The lowest tube of a robot arm joins a metal foot to the first joint, and encloses motor, controller and wiring. Two a year.

Datum: the foot's underside; z up.
- Foot: top face at z = 44, 92 mm outside, 68 mm bore. Eight M4 screws on a 78 mm circle, the first at 22.5°, come up 8 mm past that face.
- Joint ring: aluminium, with a 78.4 mm spigot from z = 128.4 to 142.4, to be bonded. Its lip starts at 142.4.
- A motor of 60 mm diameter, with its wiring, hangs down to z = 101.
- A controller stands in the foot, within x = ±25 and y = -1 to 17 (the front is -y), and reaches z = 82, or 92 with its top plug.
- Two M12 sockets with 15 mm nuts enter from the front at x = ±12, z = 71. A separate panel covers the opening.
- Load: 74 Nm peak, bending or twisting.
- Outside diameter 92 mm, to match its neighbours. Outdoors in sun and light rain.

For two tubes a year I print this in ASA, which bears sunlight, and paint it. A moulded or laminated tube would need its own tool.

The wall is 5 mm. The full tube then has a section modulus of 28,200 mm³, so 74 Nm bends it at 2.6 MPa. The front window takes about a sixth of the circumference and raises that locally, so I allow for twice the figure. Printed layers should bear it, but a test piece must confirm that.

At the foot the wall thickens inward to a flange at least 11 mm deep. It has eight 5 mm holes, 10 mm deep, for melted-in M4 inserts, because threads cut in the plastic would wear out. A cone leads from the flange to the thinner wall.

At the top the bore narrows to 78.7 mm, which leaves 0.15 mm of adhesive round the ring over its 14 mm length. The window is 44 × 26 mm and passes both sockets with their nuts.

The model, in build123d:

```python
"""Base shell. z = 0 is the foot's underside."""

import math
from types import SimpleNamespace as Sizes
from build123d import *

BALL_BEARING = {"6004": (20, 42, 12), "6002": (15, 32, 9), "6802": (15, 24, 5), "6701": (12, 18, 4)}  # all with two contact seals
BOARD_T = 1.6
LINK_L = (156.4, 128.4, 210.4, 210.4, 208.4, 105.9, 105.9, 61.5)
JOINT_R = (46, 46, 43, 43, 35, 35, 35)
RING_WALL, RING_BOND, BOND_GAP = 1.2, 14, 0.15  # the spigot of an end ring, bonded into its shell
FOOT_H = 44
FOOT_BORE = 68
FOOT_SCREW_R = 39
PANEL_WINDOW = (44, 58, 84)
LARGE = Sizes(name="Large", d=76, band=14, wall=5, barrel=59, shell_angles=(125, 168, 232, 308, 12, 55), cross=(50, 66, 8), nut_d=56,
              spline=(60, 6.5), spline_screws=8, spline_screw_r=27, long_screw=40, cup=(43, 26.5), cup_flange=27, cup_pilot=10, cup_screw=(5, 12), cup_screw_r=9.5, cup_dowel_r=10.5,
              stator=(50, 31, 21), rotor=26, bearing="6802", disc_screw_r=35.5, spoke_hole=(12, 22), cup_boss=30, slip_ring=(18, 26),
              washer=(20, 23.8, 0.4), seal=(8, 15, 3), cover=(26, 62), bundle=3.9, channels=True,
              torque=(39, 74), speed=80, motor="0.54 Nm, 1.75 Nm peak", size=17, grams=dict(stator=105, rotor=30, spline=70, cup=30, wave=50, cross=40, slip=9))
SMALL = Sizes(name="Small", d=60, band=13, wall=3, barrel=51, shell_angles=(130, 198, 270, 342, 50), cross=(40, 51, 5), nut_d=45,
              spline=(50, 6), spline_screws=6, spline_screw_r=22, long_screw=35, cup=(35, 23.5), cup_flange=23, cup_pilot=11, cup_screw=(4, 10), cup_screw_r=8.5, cup_dowel_r=9.25,
              stator=(38, 24, 16), rotor=18, bearing="6701", disc_screw_r=27.7, spoke_hole=(7, 18), cup_boss=27, slip_ring=(12, 19.5),
              washer=(15, 17.8, 0.25), seal=(8, 12, 3), cover=(24.6, 50), bundle=3.2, channels=False,
              torque=(9, 34), speed=70, motor="0.14 Nm, 0.45 Nm peak", size=14, grams=dict(stator=52, rotor=14, spline=42, cup=18, wave=30, cross=14, slip=7))
ACTUATORS = (LARGE,) * 4 + (SMALL,) * 3
SPLINE_Z = -3
CROSS_Z = 11.5
DISC_THICK = 3
PRESS_GAP = 0.1
NOSE_NUT_T = 4.5
WASHER_ROOM = 0.8
JOINT_BOARD_SPACER = 4
CODE_DISC = (26, 1)
CODE_GAP = 2.5
for a in (LARGE, SMALL):
    a.ball = BALL_BEARING[a.bearing]
    a.spline_back = SPLINE_Z - a.spline[1]
    a.front_bearing = a.spline_back - 1.5  # its upper face
    a.stator_top = a.spline_back - (4 if a is LARGE else 3.5)
    a.stator_back = a.stator_top - a.stator[2]
    a.case_back = a.stator_back - 0.5
    a.rear_bearing = a.stator_back + (3.3 if a is LARGE else 2.8)
    a.washer_seat = a.rear_bearing - a.ball[2] - WASHER_ROOM
    a.cap_back = a.washer_seat - 1
    a.board = a.cap_back - JOINT_BOARD_SPACER
    a.tube_end = a.board - BOARD_T - CODE_GAP - CODE_DISC[1]
    a.cup_top = a.spline_back + a.cup[1]
    a.cross_top = CROSS_Z + a.cross[2]
    a.nose_top = a.cross_top + NOSE_NUT_T
    a.disc_low = a.nose_top + 0.5
    a.ring_top = a.disc_low - PRESS_GAP
    a.top = a.disc_low + DISC_THICK
DOWN = (Align.CENTER, Align.CENTER, Align.MAX)
FLIP = Rot(180, 0, 0)


def polar(radius, angle):
    return radius * math.cos(math.radians(angle)), radius * math.sin(math.radians(angle))


def ring_of(radius, count, start=0):
    return [polar(radius, start + 360 * k / count) for k in range(count)]


def under(z, spots):
    return [Pos(x, y, z) * FLIP for x, y in spots]


def drill(seats, d, depth):
    with Locations(*[seat * Pos(0, 0, 0.3) for seat in seats]):
        Cylinder(d / 2, depth + 0.3, align=DOWN, mode=Mode.SUBTRACT)


def half_section(points):
    """The face to revolve about Z: (radius, z), or (radius, z, chamfer)."""
    outline = []
    for k, point in enumerate(points):
        here = Vector(point[0], 0, point[1])
        beside = [Vector(p[0], 0, p[1]) for p in (points[k - 1], points[(k + 1) % len(points)])]
        outline += [here + (p - here).normalized() * point[2] for p in beside] if len(point) > 2 else [here]
    return Face(Wire.make_polygon(outline))


def add_socket(seat, joint):
    """The end of the tube that takes the joint ring, with room for the motor beyond it."""
    a = ACTUATORS[joint - 1]
    bore, room, end = a.d / 2 + RING_WALL + BOND_GAP, a.d / 2 + 0.4, a.band + RING_BOND + 0.3
    add(seat * Solid.make_cylinder(JOINT_R[joint - 1] - 2, RING_BOND - 1, Plane.XY.offset(a.band + 1)))
    add(seat * Solid.revolve(half_section([(0, 0), (bore + 1, 0), (bore + 1, a.band - 0.5), (bore, a.band + 0.5), (bore, end), (room, end + 1), (room, a.top + 3.3),
                                           (a.d / 2 - 8, a.top + 6.5), (0, a.top + 6.5)]), 360, Axis.Z), mode=Mode.SUBTRACT)


BASE_SCREWS = ring_of(FOOT_SCREW_R, 8, 22.5)
INSERT = (5, 8)

r, inside, top = JOINT_R[0], JOINT_R[0] - LARGE.wall, LINK_L[0] - LARGE.band
with BuildPart() as shell:
    revolve(half_section([(FOOT_BORE / 2, FOOT_H), (r, FOOT_H, 0.3), (r, top), (LARGE.d / 2, top), (inside, top - 6), (inside, FOOT_H + 16), (FOOT_BORE / 2, FOOT_H + 11)]), Axis.Z)
    add_socket(Pos(0, 0, LINK_L[0]) * FLIP, 1)
    drill(under(FOOT_H, BASE_SCREWS), INSERT[0], INSERT[1] + 2)
    with BuildSketch(Plane.XZ):
        with Locations((0, sum(PANEL_WINDOW[1:]) / 2)):
            RectangleRounded(PANEL_WINDOW[0], PANEL_WINDOW[2] - PANEL_WINDOW[1], 10)
    extrude(amount=r, mode=Mode.SUBTRACT)

result = shell.part
```
